A hollow shaft carries the rotor of a robot joint and drives its reducer, with a slower cable tube running through it. z = 0 is the joint's front face.

Along the shaft sit:
1. a bearing 35 x 47 x 7 mm, z = 8 to 15;
2. a wave generator, 37 mm bore, z = 16 to 35, with a 3 mm keyway;
3. a lip seal for a 42 mm shaft, z = 57.5 to 61.5;
4. a glued rotor ring, 51 mm bore, z = 69 to 96;
5. a second such bearing, z = 102 to 109, which takes the thrust;
6. a brake disc, 34 mm bore, with a 3 mm keyway; it floats, and must always reach the fixed brake face at z = 112 as it wears;
7. an encoder hub, 33 mm bore, z = 126 to 133.8.

The cable tube is 25 mm across. Torque peaks at 4.7 N m, the brake holds 3.2 N m, and speed reaches 3,600 rpm. We need 400 a year.

The seal's lip rubs at π × 0.042 × 60 = 7.9 m/s, so the shaft needs a hard, ground surface. I choose 42CrMo4, turned, bored, hardened and ground.

The bore is 28 mm, 1.5 mm clear of the cable tube all round. Diameters rise from both ends to the 54 mm collar that stops the rotor, so every piece slides on from its own end. Grooves 1 mm wide, at z = 15 and 109, take snap rings for the wave generator and the rear bearing; 3 mm of wall remains under them.

At the wave generator's key, 4.7 N m makes 4.7 / 0.0185 = 254 N, or 254 / (5 × 1.2) = 42 MPa on its flat side. The brake's keyway leaves the thinnest wall, 1.2 mm, but its key carries only 3.2 / 0.017 = 188 N.

The brake seat starts 0.8 mm before the fixed brake face. A worn disc therefore still meets that face and not the shaft's shoulder.

The model, in FreeCAD:

```python
"""Motor shaft 32."""

import FreeCAD as App
import Part
from FreeCAD import Vector


class Sizes:
    """A set of named sizes."""


FIT = 0.04  # comes off each pilot and glued seat inside a joint
CLOSE_FIT = 0.01  # comes off the seats that centre the reducer and the encoders
PRESS = 0.01  # a k5 journal and an m6 dowel are so much over their size
LEAD = 0.5  # lead-in chamfer
EDGE = 0.3  # broken edge
PILOT = 1.5  # height of the pilots between stacked pieces
ROLLER_W = 8  # slim crossed roller bearings
BALL_W = 7
BALL_SHOULDER = 3  # on the diameter: it touches one ring only
SEAL_W = 4
SNAP_T = 1
SNAP_GROOVE = 0.5
FLEX_PLATE_T = 3
BRAKE_FLANGE = 3
BRAKE_WEAR = 0.8  # the disc's seat runs so far past the brake's fixed face: however it wears, the disc meets that face and never the shaft's shoulder
SHAFT_END = 3.3

ARM_SET = Sizes()
ARM_SET.shaft_bore = 28
ARM_SET.journal = 35
ARM_SET.wave_seat = 37
ARM_SET.seal_land = 42
ARM_SET.brake_seat = 34
ARM_SET.hub_seat = 33
ARM_SET.key = 3
ARM_SET.key_l = 8
ARM_SET.key_depth = 1.8
ARM_SET.cover_t = 2.5


def module(j):
    """A joint size, with the height of each face in its stack."""
    r = j.set
    j.z_roller = j.plate_t + PILOT
    j.z_hub = j.z_roller + ROLLER_W
    j.z_front_ball = j.z_hub - PILOT - BALL_W
    j.z_spline = j.z_hub + j.inner_plate_t
    j.z_hat = j.z_spline + j.gear_l  # the flexspline's rear face
    j.z_motor = j.z_hat + FLEX_PLATE_T
    j.z_stack = j.z_motor + 1 + j.winding
    j.z_wall = j.z_stack + j.stack + j.winding + 1  # the motor housing's floor
    j.z_rear_ball = j.z_wall + PILOT
    j.z_brake = j.z_rear_ball + BALL_W
    j.z_disc = j.z_brake + BRAKE_FLANGE
    j.z_cover = j.z_brake + j.brake_l
    j.z_deck = j.z_cover + r.cover_t  # the brake cover's back, on which all posts stand
    j.z_shaft_end = j.z_deck + SHAFT_END
    j.z_encoder_hub = j.z_disc + r.key_l + 1.5
    j.z_keys = (j.z_hub + 0.5 + r.key_l / 2, j.z_disc + 0.5 + r.key_l / 2)
    j.z_snap_rings = (j.z_front_ball + BALL_W, j.z_brake)
    return j


SIZE_32 = Sizes()
SIZE_32.set = ARM_SET
SIZE_32.plate_t = 7
SIZE_32.inner_plate_t = 3
SIZE_32.spline_w = 14
SIZE_32.gear_l = 42
SIZE_32.stack = 23
SIZE_32.winding = 5.5
SIZE_32.rotor_bore = 51
SIZE_32.brake_l = 19


def corners(profile):
    """A profile's (diameter, z) or (diameter, z, chamfer) corners as points on the XZ plane."""
    points, out = [Vector(p[0] / 2, 0, p[1]) for p in profile], []
    for k, (p, corner) in enumerate(zip(points, profile)):
        sides = (points[k - 1], points[(k + 1) % len(points)])
        out += [p + (q - p).normalize() * corner[2] for q in sides] if len(corner) > 2 else [p]
    return out


def section(profile):
    """The half section of a round piece."""
    points = corners(profile)
    return Part.Face(Part.makePolygon(points + points[:1]))


def motor_shaft_profile(j):
    """One snap ring holds the wave generator to its shoulder, the other the rear bearing."""
    r = j.set
    (z_wave, z_rear), z_shoulder, z_land, z_rotor = j.z_snap_rings, j.z_spline + j.spline_w + 1.5, j.z_hat - SEAL_W - 3, j.z_stack - 2
    collar, seat, shoulder, wave = max(j.rotor_bore, r.seal_land) + 3, j.rotor_bore - FIT, r.journal + BALL_SHOULDER, r.wave_seat - CLOSE_FIT
    journal, floor, hub, z_bell = r.journal + PRESS, r.journal - 2 * SNAP_GROOVE, r.hub_seat - CLOSE_FIT, z_rotor + j.stack + 4
    return [(r.shaft_bore, j.z_front_ball, EDGE), (journal, j.z_front_ball, LEAD), (journal, z_wave), (floor, z_wave), (floor, z_wave + SNAP_T), (wave, z_wave + SNAP_T, EDGE),
            (wave, z_shoulder), (r.wave_seat + 2, z_shoulder), (r.wave_seat + 2, z_land - 1.5), (r.seal_land, z_land), (r.seal_land, z_rotor - 2),
            (collar, z_rotor - 2, EDGE), (collar, z_rotor), (seat, z_rotor), (seat, z_bell, LEAD), (shoulder, z_bell), (shoulder, j.z_rear_ball),
            (journal, j.z_rear_ball), (journal, z_rear), (floor, z_rear), (floor, z_rear + SNAP_T), (journal, z_rear + SNAP_T), (journal, j.z_disc - BRAKE_WEAR - EDGE),
            (r.brake_seat - FIT, j.z_disc - BRAKE_WEAR), (r.brake_seat - FIT, j.z_encoder_hub - 1), (hub, j.z_encoder_hub), (hub, j.z_shaft_end, EDGE), (r.shaft_bore, j.z_shaft_end, LEAD)]


def keyways(j):
    """Height and floor of the keyways for the wave generator and the brake disc, both on +x."""
    r = j.set
    return [(z, seat / 2 - r.key_depth) for z, seat in zip(j.z_keys, (r.wave_seat, r.brake_seat))]


def make_key(length, width, z, floor):
    """A round-ended key along z, standing on its floor towards +x."""
    r = width / 2
    low, high = z - length / 2 + r, z + length / 2 - r
    a, b = Vector(floor, r, low), Vector(floor, r, high)
    c, d = Vector(floor, -r, high), Vector(floor, -r, low)
    outline = Part.Wire([
        Part.LineSegment(a, b).toShape(),
        Part.Arc(b, Vector(floor, 0, high + r), c).toShape(),
        Part.LineSegment(c, d).toShape(),
        Part.Arc(d, Vector(floor, 0, low - r), a).toShape(),
    ])
    return Part.Face(outline).extrude(Vector(width, 0, 0))


def make_motor_shaft(j):
    shaft = section(motor_shaft_profile(j)).revolve(Vector(0, 0, 0), Vector(0, 0, 1), 360)
    for z, floor in keyways(j):
        shaft = shaft.cut(make_key(j.set.key_l, j.set.key, z, floor))
    return shaft


result = make_motor_shaft(module(SIZE_32))
Part.show(result)
```
